Wanted: a piece that holds down the inner ends of a left and a right quadcopter arm, 6,000 a year.

- Datum: craft centre, x along the body, y across, in mm.
- The arm ends are 5 thick and lie side by side on a 2.5 thick floor plate, with a gap of 0.3 between them at y = 0.
- At (37.5, ±10.5) M3 screws come up through floor and arm into columns of 6 diameter, which stand on this piece.
- At (28, ±19) M3 screws also come up from below and must find a thread here. Nobody can reach a spanner in from above.
- Circuit boards fill the space from the centre out to x = 20.
- Each arm is pulled up by 24 N at (96.5, ±111.5).
- Either arm must come out while the other stays clamped.
- It flies, so grams count; it works in dust and wet grass.

The two arms try to fold upward about the centre line with 24 x 111.5 = 2.7 N m. This plate takes the push and the floor plate takes the pull, 7.25 mm apart: 370 N. At its narrowest, on the centre line, the plate is 8 mm wide and 2 mm thick, so it bears 370 / 16 = 23 MPa. Carbon plate carries that easily, so 2 mm is enough.

One plate spans both arms, which lets the screws of one side hold it while the other arm is drawn out.

The outer screws need captive threads. I drill 4.2 mm holes for bought press nuts with serrated shanks; their flanges sit on top, so tightening from below pulls them in. The column screws get plain 3.2 mm holes.

The outline widens into an ear round each nut and stays clear of the boards. It is routed from one side, with the upper edge chamfered 0.3 mm.

The model, in build123d:

```python
"""Clamp plate."""

from build123d import *

THIN_T = 2  # the plate's thickness
EDGE = 0.3  # chamfer round the upper face
ROOT_POST = (37.5, 10.5)
ROOT_NUT = (28, 19)
M3_HOLE = 3.2
NUT_HOLE = 4.2
ROOT_IN, ROOT_OUT = 32, 40
ROOT_EAR = [(ROOT_IN, 5, 6), (23.5, 17, 4), (24.5, 23.5, 3)]
ROOT_HEEL = [(42.5, 12, 3), (ROOT_OUT, 5, 4)]
CLAMP_HALF = [(ROOT_IN, 0, 0), *ROOT_EAR, (30, 24.5, 1.5), (32, 26.5, 0.8), (40.5, 20, 1.5), *ROOT_HEEL, (ROOT_OUT, 0, 0)]


def flipped(corners, x=1, y=1):
    return [(x * u, y * v, r) for u, v, r in corners]


def whole(half):
    """Both sides of an outline; a point on the centre line with no radius only marks where a straight edge crosses it."""
    return [c for c in half if c[1] or c[2]] + [c for c in flipped(half, y=-1)[::-1] if c[1]]


def pair(x, y):
    return [(x, -y), (x, y)]


def profile(*outlines):
    """A sketch of outlines with rounded corners."""
    with BuildSketch() as sketch:
        for corners in outlines:
            with BuildLine():
                FilletPolyline([c[:2] for c in corners], radius=[c[2] for c in corners], close=True)
            make_face()
    return sketch.sketch


def rim(part, face=-1):
    """The edges round the upper face of a plate."""
    return part.faces().sort_by(Axis.Z)[face].outer_wire().edges()


UP = (0, 0, 1)

with BuildPart() as plate:
    extrude(profile(whole(CLAMP_HALF)), THIN_T, dir=UP)
    chamfer(rim(plate), EDGE)
    with Locations(pair(*ROOT_POST)):
        Hole(M3_HOLE / 2)
    with Locations(pair(*ROOT_NUT)):
        Hole(NUT_HOLE / 2)

result = plate.part
```
